The upper arm of a robot straddles its shoulder post with a cast arch, whose rough inside faces are in plain view and need a neat lining. From the shoulder axis, the arch is 86 mm wide and 101 mm high, with 26 mm corner radii, and its legs end in rounds of 71 mm radius about that axis. Upward the casting narrows, to 69 mm each side of the axis at the arch's top. The post between them is 80 mm wide, and the arm swings round it, so only 3 mm is free on each side. A gear unit 86 mm across meets the right leg, and the left leg has a 90 mm bearing bore; both are centred on the axis. A 4 mm gauge pin must pass the left leg 55.5 mm above the axis. The lining carries no load while the robot works, but the sling that lifts the 30 kg robot goes through the arch and bears on it. Make 500 a year.

With 3 mm between arch and post, the lining has to be thin. A 1 mm ABS sheet leaves about 2 mm of running clearance on each side. It also follows the two corners easily: the blank is laser-cut flat, then bent hot over a form into an inverted U. No mould is needed for one bent sheet.

The outside is 0.05 mm smaller than the arch all round, for the bond. The legs end in rounds of 68 mm radius, so their edges stay about 3 mm inside the casting's there, and about 1 mm at the arch's top, where the casting is narrower.

The right leg has a 90 mm hole and the left one a 94 mm hole, each 2 mm clear all round of the gear unit or the bearing's bore. A 6 mm hole lets the gauge pin through with 1 mm to spare, and 5.5 mm of sheet remains between it and the large hole.

The lifting sling presses the sheet against the casting with about 300 N. Even on only 30 mm² that is 10 MPa, a quarter of the 40 MPa or so at which ABS yields.

The part in build123d (millimetres):

```python
"""Arch liner."""

import math
from build123d import *

ARM_R = 72
ARCH_HALF, ARCH_TOP, ARCH_CORNER = 43, 101, 26
ZERO_PIN = 4
SHOULDER_ZERO = (0, 55.5)
SUPPORT_BEARING = (55, 90, 11)
LEFT = (0, 1, 0)
RIGHT = (0, -1, 0)
FRONT = (1, 0, 0)


def rod(d, start, end, d_end=None):
    """A cylinder, or a cone, between two points."""
    start, way = Vector(start), Vector(end) - Vector(start)
    plane = Plane(start, z_dir=way)
    return Solid.make_cone(d / 2, d_end / 2, way.length, plane) if d_end else Solid.make_cylinder(d / 2, way.length, plane)


def cut(*shapes):
    add(list(shapes), mode=Mode.SUBTRACT)


def side(y):
    """The plane at y on which a sketch's x and y are the link's x and z."""
    return Plane.XZ.offset(-y)


def outline(points, radius=0):
    """A face through points; a third figure rounds that corner, else radius does."""
    with BuildSketch() as sketch:
        add(Face(Wire.make_polygon([p[:2] for p in points])))
        for p in points:
            if r := p[2] if len(p) > 2 else radius:
                fillet(sketch.vertices().sort_by_distance((*p[:2], 0))[0], r)
    return sketch.sketch.face()


def link_outline(r0, r1, z0, z1):
    """Two rounds and their tangents."""
    lean = math.asin((r0 - r1) / (z1 - z0))
    a, b = (r0 * math.cos(lean), z0 + r0 * math.sin(lean)), (r1 * math.cos(lean), z1 + r1 * math.sin(lean))
    with BuildSketch() as sketch:
        with BuildLine():
            Line(a, b)
            ThreePointArc(b, (0, z1 + r1), (-b[0], b[1]))
            Line((-b[0], b[1]), (-a[0], a[1]))
            ThreePointArc((-a[0], a[1]), (0, z0 - r0), a)
        make_face()
    return sketch.sketch.face()


def prism(face, way, long, taper=0):
    face = face if face.normal_at().dot(Vector(way)) > 0 else -face
    return Solid.extrude_taper(face, Vector(way) * long, taper) if taper else Solid.extrude(face, Vector(way) * long)


def along_y(face, y0, y1, taper=0):
    return prism(side(y0) * face, LEFT if y1 > y0 else RIGHT, abs(y1 - y0), taper)


LEG_PAD = 66


def arch(grow=0, reach=100):
    half, top = ARCH_HALF + grow, ARCH_TOP + grow
    return prism(Plane.YZ.offset(-reach) * outline([(-half, -reach), (half, -reach), (half, top, ARCH_CORNER + grow), (-half, top, ARCH_CORNER + grow)]), FRONT, 2 * reach)


def disc(d, centre=(0, 0)):
    return Face(Wire.make_circle(d / 2, Plane((*centre, 0))))


LINER, LINER_R, LINER_HOLES = 1, ARM_R - 4, (LEG_PAD + 24, SUPPORT_BEARING[1] + 4)

with BuildPart() as part:
    add(arch(-0.05))
    cut(arch(-0.05 - LINER))
    add(along_y(link_outline(LINER_R, LINER_R, 0, 150), -60, 60), mode=Mode.INTERSECT)
    cut(rod(LINER_HOLES[0], (0, 0, 0), (0, -60, 0)), rod(LINER_HOLES[1], (0, 0, 0), (0, 60, 0)))
    cut(along_y(disc(ZERO_PIN + 2, SHOULDER_ZERO), 0, 60))

result = part.part
```
